Each axle of a small four-wheel-drive crawler is driven by a telescopic shaft. Design the inner, sliding half; the same piece goes to the front and the rear.

Datum: the centre of the joint at the axle; z along the shaft.
- It holds a barrel cross, 2 mm across and 3 mm long, in which a 1 mm pin is fast. The pin turns in a cup of 4.4 mm bore, whose lip is at z 1.3.
- The joint swings 20° each way.
- The acetal sleeve's square bore is 2.46 mm wide at its mouth, with corners rounded to 0.6 mm, and narrows by 0.02 mm per mm. The mouth is at z 6.7 in front and 7.5 behind; the floor is at z 16.2 and 17.0.
- Plunge 0.3 mm each way.
- Peak torque 60 mN m.
- Yearly need: 40,000.

Torsion settles the section. A 2.2 mm square at 60 mN m sees 60 / (0.208 × 2.2³) = 27 MPa, which suits glass-filled nylon, and that also makes an unlike pair with the acetal sleeve. The corners are rounded to 0.5 mm.

The piece is 14 mm long. Its tip stops 2.2 mm short of the nearer floor, far more than the plunge, and still engages over 6.5 mm in the rear sleeve. A 0.3 mm chamfer leads it in.

At the joint a 4.2 mm ball runs with 0.1 mm all round in the cup. It is bored 2.1 mm for the cross and flattened to the cross's 3 mm length. The slot flares to 20° and stays closed all round. A 3.2 mm stem joins ball and square, and it just passes the cup's lip at full swing.

The model, in FreeCAD:

```python
"""Drive slider."""

import math
import FreeCAD as App
import Part
from FreeCAD import Vector

SIDES = (-1, 1)  # toward -x, toward +x
YOKE_D = 4.2
YOKE_SLOT = 1.2
CROSS_D = 2
CROSS_L = 3
YOKE_BORE = CROSS_D + 0.1
DRIVE_SWING, STEM_R, STEM_FROM = 20, 1.6, 2  # the driveshafts' moulded yokes are closed balls
SPLINE = 2.2
SLIDER_L = 14


def polar(radius, angle, centre=(0, 0)):
    return (centre[0] + radius * math.cos(math.radians(angle)), centre[1] + radius * math.sin(math.radians(angle)))


def slot_roof(swing):
    """Corners (y, z) of the roof under which a joint's pin swings so far each way."""
    half, ridge = YOKE_D / 2 + 0.5, YOKE_SLOT / 2 / math.cos(math.radians(swing))
    eaves = ridge + half * math.tan(math.radians(swing))
    return [(half, eaves), (0, ridge), (-half, eaves)]


def ball_slot():
    """A driveshaft joint's slot, which flares to both sides and leaves the ball closed."""
    roof = slot_roof(DRIVE_SWING)
    corners = [Vector(0, y, z) for y, z in roof + [(-y, -z) for y, z in roof]]
    return Part.Face(Part.makePolygon(corners + corners[:1]))


def add_yoke(slot, *stem):
    """A slotted ball at the origin, bored along x for the cross; the stem's corners (radius, z) start on the ball."""
    bottom = Vector(0, 0, -YOKE_D / 2)
    corners = [Vector(0, r, z) for r, z in stem]
    ball = Part.Arc(bottom, Vector(0, YOKE_D / 2, 0), corners[0]).toShape()
    profile = Part.Wire([ball] + Part.makePolygon(corners + [bottom]).Edges)
    yoke = Part.Face(profile).revolve(Vector(0, 0, 0), Vector(0, 0, 1), 360)
    for s in SIDES:  # cheeks
        x = s * (CROSS_L / 2 + 1)
        yoke = yoke.cut(Part.makeBox(2, YOKE_D, YOKE_D, Vector(x - 1, -YOKE_D / 2, -YOKE_D / 2)))
    yoke = yoke.cut(slot.translated(Vector(-YOKE_SLOT / 2, 0, 0)).extrude(Vector(YOKE_SLOT, 0, 0)))
    bore = Part.makeCylinder(YOKE_BORE / 2, YOKE_D, Vector(-YOKE_D / 2, 0, 0), Vector(1, 0, 0))
    return yoke.cut(bore).removeSplitter()


MOULDED_NECK = [polar(YOKE_D / 2, DRIVE_SWING), (STEM_R, STEM_FROM)]


def make_drive_slider():
    yoke = add_yoke(ball_slot(), *MOULDED_NECK, (STEM_R, 4.4), (0, 4.4))
    spline = Part.makeBox(SPLINE, SPLINE, SLIDER_L - 4.4, Vector(-SPLINE / 2, -SPLINE / 2, 4.4))
    spline = spline.makeFillet(0.5, [e for e in spline.Edges if e.BoundBox.ZLength > 1])
    spline = spline.makeChamfer(0.3, [e for e in spline.Edges if e.CenterOfMass.z > SLIDER_L - 0.001])
    spline = spline.rotated(Vector(0, 0, 0), Vector(0, 0, 1), 45)
    return yoke.fuse(spline).removeSplitter()


result = make_drive_slider()
Part.show(result)
```
